- Joins the moving body of a small servo joint to a tool plate. Datum: the tool plate's contact face.
- The body has two parallel flanges, outer faces 29.6 mm apart. Their ends lie 3.75 mm behind the datum. From 9.0 mm behind it, the body stands out beyond both outer faces.
- Each flange offers two M2 screws with nuts, 15.5 mm apart and 6.25 mm behind the datum. Screw heads are 3.5 mm across.
- The tool plate has a 9.4 mm boss and six M2 screws on a 15 mm circle, at 0, 45, 135, 180, 225 and 315 degrees from the flange-to-flange direction.
- Worst load: 1.62 N m about the flange-to-flange direction, shared by both flanges.
- The whole joint must stay light. Used indoors.
- 30,000 a year.

Two flanges and a plate square to them call for a U. I stamp it from 1.5 mm aluminium 5052-H32 in a progressive die, which 30,000 a year pays for.

It is 29.6 mm inside and 20 mm wide. Each lip carries 0.81 N m into the base, which twists between lip and tool screws: 3 × 810 / (20 × 1.5²) = 54 MPa in shear, against about 111 at yield.

The inside bends have a 1.5 mm radius and end 3.0 mm behind the tool face. The flanges begin at 3.75 mm, so they lie on flat metal. The lips end at 8.7 mm, 0.3 mm short of where the body stands out. That leaves 2.45 mm beyond the hole centres, enough for the screw heads. Their corners are rounded to 1.5 mm.

The base has a 9.6 mm hole for the boss and six 2.2 mm holes for the plate's screws.

CAD program (OpenSCAD, mm):

```openscad
// Short bracket.

$fn = 96;

CASE_MID = 10;                      // the body's middle, from the joint's axis
PAIR = 15.5;
M2_CLEAR = 2.2;
FLANGE_Z = 14.8;                    // outer faces, each side of the middle
END_ROWS = 45.5;
HORN_PCD = 15;
SHEET = 1.5;
BRACKET_W = 20;
BEND_R = SHEET;                     // the tightest bend that the alloy takes
SHORT_SPAN = 2 * FLANGE_Z;
SHORT_H = 8.7;
SHORT_REACH = 39;
LIP_R = 1.5;
CENTRE_HOLE = 9.6;
BRACKET_HOLE = M2_CLEAR;
BASE_HOLE_ANGLES = [0, 45, 135, 180, 225, 315];
LIP_HOLE_H = SHORT_REACH - CASE_MID - END_ROWS / 2;

BEND_TOP = SHEET + BEND_R;          // where a bracket's arms begin, above its outer face
eps = 0.01;


// A tall slab with rounded corners, standing on the given height
module rounded_slab(width, bottom, r) {
    translate([-width / 2, bottom])
        offset(r = r) offset(delta = -r)
            square([width, 2 * SHORT_H]);
}

// The bent sheet, seen from the front
module channel() {
    difference() {
        rounded_slab(SHORT_SPAN + 2 * SHEET, 0, BEND_TOP);
        rounded_slab(SHORT_SPAN, SHEET, BEND_R);
    }
}

// The arms' outline and holes, seen from the side
module lip() {
    difference() {
        hull() {
            translate([-BRACKET_W / 2, -eps])
                square([BRACKET_W, BEND_TOP]);
            for (s = [-1, 1])
                translate([s * (BRACKET_W / 2 - LIP_R), SHORT_H - LIP_R])
                    circle(r = LIP_R);
        }
        for (s = [-1, 1])
            translate([s * PAIR / 2, LIP_HOLE_H])
                circle(d = BRACKET_HOLE);
    }
}

module base_hole(d) {
    translate([0, 0, -eps])
        cylinder(d = d, h = SHEET + 2 * eps);
}

difference() {
    intersection() {
        rotate([90, 0, 0])
            linear_extrude(height = BRACKET_W + 2 * eps, center = true)
                channel();
        rotate([90, 0, 90])
            linear_extrude(height = SHORT_SPAN + 2 * SHEET + 2 * eps, center = true)
                lip();
    }
    base_hole(CENTRE_HOLE);
    for (a = BASE_HOLE_ANGLES)
        rotate([0, 0, a])
            translate([HORN_PCD / 2, 0, 0])
                base_hole(BRACKET_HOLE);
}
```
